A pencil-shaped camera watches what a robot's gripper is holding. Design its holder, which goes on the flat side of the gripper's plastic housing. Ten a year.

Datum: midway between two pilot holes in that side, 18 mm apart in x and 8 mm deep, for 2.9 mm tapping screws. The fingers lie toward +z.
- Camera: 7 mm thick, 20 mm long, 4 g. It looks along z, with its axis at x = 0, 5.5 mm off the housing, and its back end at z = 10. It is glued in, and its lens end should stand free.
- Lead: 3 mm, leaves the camera's back and must turn off toward −x. It has a plug at each end, so that gripper and arm come off.
- The housing steps out by 1.5 mm at z = −18. Its flat side ends at x = 11.5, where its edge is rounded to 4 mm.

The gripper works among leaves and canes, in showers, and the lead gets tugged at.

The camera weighs almost nothing; the holder is there to guard it and its lead from canes. A solid printed block does that, and PETG is tough enough for knocks.

The block is 30 mm wide, 11 mm deep and 36 mm long. It starts 16 mm behind the screws, 2 mm clear of the housing's step, and ends at z = 20. Half of the camera lies inside and 10 mm stand free.

A 7.1 mm bore runs right through, 5.5 mm from the housing. It is printed upright, which keeps it round; printed holes come out a little small, so a 7.1 mm drill clears it. A slot in the block's back end, 4.5 mm wide and 9.5 mm deep, runs from the bore to the −x side, so the lead turns off inside the block.

The slot lies behind the screw heads, because a turn close to the camera fails the lead. In a 5 mm side hole 3 mm behind the camera it would bend on 4 mm at most, where it should have three times its thickness, 9 mm; in the slot it turns on 10 mm. The slot is open at the back, so that the lead is laid in: a plug as thick as the camera passes up the bore, but wouldn't pass a 5 mm hole.

Nor does a corner stop a tug: at a friction of 0.3 a quarter turn takes off about a third, and over 60% would still reach the camera's back. So the lead is bonded in. Once the camera's glue has set, the block is held lens down, the slot's side mouth is taped shut, and slot and bore are filled with epoxy round the roughened lead. The slot alone grips 11 mm of it, some 100 mm², which holds 50 N even at 0.5 MPa; the slot's walls hold the epoxy on twice that area. The filling also keeps rain off the camera's back. The lead can then no longer be unplugged from the camera: when the gripper has to come off, the block's two screws are undone, and the block stays on the lead.

The two screws pass on either side of the bore. Their heads sink 8 mm and rest on 3 mm of plastic, which leaves 6.5 mm of a 9.5 mm screw for the housing. The outer corners are rounded to 3 mm, so that leaves slide off. On the +x side, though, the last 3.5 mm of the block hang over the housing's rounded edge, where a flat seat would leave a gap of up to 2 mm that leaves can catch in. So the seat follows that rounding, and leaves 0.3 mm at most. It needs that little, because the screws have 0.2 mm of play to each side in their holes, and the block must rest on the flat, not on the edge.

The model, in build123d:

```python
"""Camera holder. z = 0 is its back end, 16 mm behind the brief's datum; y = 0 is the housing's face, and the block lies toward -y."""

from collections import namedtuple
from build123d import *

X, Y, Z = Vector(1, 0, 0), Vector(0, 1, 0), Vector(0, 0, 1)
GRIP_NOSE, GRIP_NOSE_R, EDGE_PLAY = (85, 43), 4, 0.3
BULKHEAD = (60, 66)
HOLDER, HOLDER_AT, CAMERA, LEAD_SLOT = (30, 11, 36), (27, 47), (7, 20), (4.5, 9.5)  # the slot's width and depth
Bore = namedtuple("Bore", "kind at out d depth more")


def frame(at, z, x=None):
    return Plane(origin=at, z_dir=z, x_dir=x).location


def grid(xs, ys, z=0):
    return [(x, y, z) for x in xs for y in ys]


def pair(v):
    return (-v, v)


def plain(d, points, depth, out=Z):
    return [Bore("plain", Vector(p), out, d, depth, None) for p in points]


def drill(holes):
    """Cuts these holes in the piece being built."""
    tools = []
    for h in holes:
        r = h.d / 2
        side = [(r, 0), (r, h.depth), (0, h.depth)]
        if h.kind == "tap":
            core, end = (h.d - h.more) / 2, h.depth + 2 * h.more
            side = [(r, 0), (r, h.depth), (core, h.depth), (core, end), (0, end + 0.6 * core)]
        elif h.kind == "dowel":
            core, end = h.more / 2, h.depth + 0.5
            side = [(r, 0), (r, h.depth), (core, h.depth), (core, end), (0, end + 0.6 * core)]
        elif h.kind == "sink":
            side = [(h.more / 2, 0), (r, h.more / 2 - r), *side[1:]]
        elif h.kind == "seat":
            side = [(h.more[0] / 2, 0), (h.more[0] / 2, h.more[1]), (r, h.more[1]), *side[1:]]
        section = Face(Wire.make_polygon([(u, 0, -w) for u, w in [(0, 0), *side]]))
        tools.append(frame(h.at, h.out) * Solid.revolve(section, 360, Axis.Z))
    with Locations(Pos()):
        add(tools, mode=Mode.SUBTRACT)


def outline(corners, plane=Plane.XY):
    """A face from corners (u, v) or (u, v, radius)."""
    with BuildSketch(plane) as sketch:
        with BuildLine():
            Polyline(*[c[:2] for c in corners], close=True)
        make_face()
        for c in corners:
            if len(c) > 2 and c[2]:
                fillet(sketch.vertices().sort_by_distance((*c[:2], 0))[0], c[2])
    return sketch.sketch


HOLDER_SPOTS = grid([HOLDER_AT[0] + x for x in pair(9)], [-GRIP_NOSE[1] / 2], sum(BULKHEAD) / 2)
HOLDER_HOLES = [Bore("seat", Vector(x - HOLDER_AT[0], -HOLDER[1], z - HOLDER_AT[1]), -Y, 3.3, HOLDER[1], (6.2, HOLDER[1] - 3)) for x, _, z in HOLDER_SPOTS]

with BuildPart() as holder:
    half = HOLDER[0] / 2
    heel = GRIP_NOSE[0] / 2 - GRIP_NOSE_R * (2 - 2**0.5) + EDGE_PLAY - HOLDER_AT[0]  # here the seat turns by 45 degrees, round the housing's edge
    extrude(outline([(-half, 0), (-half, -HOLDER[1], 3), (half, -HOLDER[1], 3), (half, half - heel), (heel, 0, GRIP_NOSE_R)]), HOLDER[2], Z)
    drill(HOLDER_HOLES + plain(CAMERA[0] + 0.1, [(0, -HOLDER[1] / 2, HOLDER[2])], HOLDER[2]))
    with Locations((-half, -HOLDER[1] / 2, 0)):  # the lead is laid in here, and bonded with epoxy
        Box(half, *LEAD_SLOT, align=(Align.MIN, Align.CENTER, Align.MIN), mode=Mode.SUBTRACT)

result = holder.part
```
